A small panel closes an opening in the front of a circuit breaker's cover. It must press in by hand and come out again with a screwdriver's tip.

Sizes are from the centre of the opening and the cover's front face.

- Recess: 22.3 × 8.3 mm, 1.2 mm deep.
- On one long side the recess has a pocket 6.5 mm wide, open at the cover's side, which is 5.66 mm from the centre. At one end it has another, 6.2 mm wide, reaching 11.8 mm.
- Behind the recess a well of 11.3 × 5.1 mm runs through the cover, its walls tapering by 0.5°. Its rear edge, 7.45 mm behind the face, is free to hook onto.
- The panel lies flush. The long side's pocket is to be covered as far as a screwdriver's tip allows.
- Flame-retardant and insulating.
- 200,000 a year.

Flush, removable and without loose screws means snap legs, and legs that bend need a tough plastic: flame-retardant polycarbonate, injection moulded.

The plate is 21.8 × 7.8 × 1.2 mm, which leaves 0.25 mm all round. A tab 6 mm wide and 1.7 mm long fills the side pocket to within 0.06 mm of the cover's side, so no blade goes in there from the front. At the end pocket the panel leaves a notch of 11.8 − 10.9 = 0.9 mm, which takes a tip 0.6 or 0.8 mm thick. But both pockets are only as deep as the plate is thick, so the tip cannot get under it: as drawn, the panel does not come out with a screwdriver. The tab must be thinned from behind to 0.6 mm. That leaves a slit of 1.2 − 0.6 = 0.6 mm under it, open at the cover's side, for a tip 0.5 mm thick.

Two legs, 1.1 mm thick and 4.6 mm wide, go down the well. Their barbs catch about 0.47 mm behind its rear edge. Over 6.75 mm of free leg the strain is 1.5 × 1.1 × 0.47/6.75² = 1.7 %, which polycarbonate stands repeatedly. The back of each barb slopes at 45°, so a firm lift under the thinned tab cams the legs inwards instead of breaking them.

The panel is moulded on edge, parted across the middle of its width. The barbs then lie along the parting and need no slides, nor does the thinned tab, whose slit faces the way the mould opens.

The part in build123d (millimetres):

```python
"""Lower panel."""

from build123d import *

BOTH = (-1, 1)
DRAFT = 0.5
LOWER_PANEL = (21.8, 7.8)
PANEL_T, PANEL_LEG, PANEL_GRIP, PANEL_LEG_WIDE = 1.2, 7.5, 5.5, 4.6  # snap legs


def outline(points, r=0):
    """A polygon with rounded corners. A corner is a point, or (point, its own radius)."""
    corners = [(p, r) if isinstance(p, Vector) or isinstance(p[0], (int, float)) else p for p in points]
    with BuildSketch() as s:
        Polygon(*[Vector(p) for p, _ in corners], align=None)
        for p, radius in corners:
            if radius:
                fillet(s.vertices().sort_by_distance(Vector(p))[0], radius)
    return s.face() if s.face().normal_at().Z > 0 else -s.face()


def drafted(face, z, mode=Mode.ADD, draft=DRAFT):
    """Extrudes a face from z[0] to z[1], narrowing by the draft."""
    solid = Solid.extrude(face, (0, 0, abs(z[1] - z[0])))
    solid = solid.draft(solid.faces().sort_by(Axis.Z)[1:-1], Plane.XY, draft)
    add(Pos(Z=z[0]) * (solid if z[1] > z[0] else solid.mirror(Plane.XY)), mode=mode)


def block(x, y, z, mode=Mode.ADD, r=0):
    (x0, x1), (y0, y1) = sorted(x), sorted(y)
    drafted(outline([(x0, y0), (x1, y0), (x1, y1), (x0, y1)], r), z, mode)


def pm(half, centre=0):
    return centre - half, centre + half


def make_panel(long, wide, tab=0):
    """Moulded on edge: z runs across its width, and the face looks along y."""
    with BuildPart() as p:
        for s in BOTH:
            block(pm(long / 2), (-PANEL_T, 0), (0, s * wide / 2))
            for side in BOTH:
                leg = [(0, -0.5), (-1.1, -0.5), (-1.1, -PANEL_LEG - 1.9), (-0.2, -PANEL_LEG - 1.9), (0.55, -PANEL_LEG - 0.7),
                       (0.55, -PANEL_LEG - 0.45), (0, -PANEL_LEG + 0.1)]  # the barb's back slopes, so that the panel can be prised out
                drafted(outline([(side * (PANEL_GRIP + x), y) for x, y in leg]), (0, s * PANEL_LEG_WIDE / 2))
        if tab:
            block(pm(3), (-PANEL_T, 0), (0, wide / 2 + tab))
    return p.part


result = make_panel(*LOWER_PANEL, tab=1.7)
```
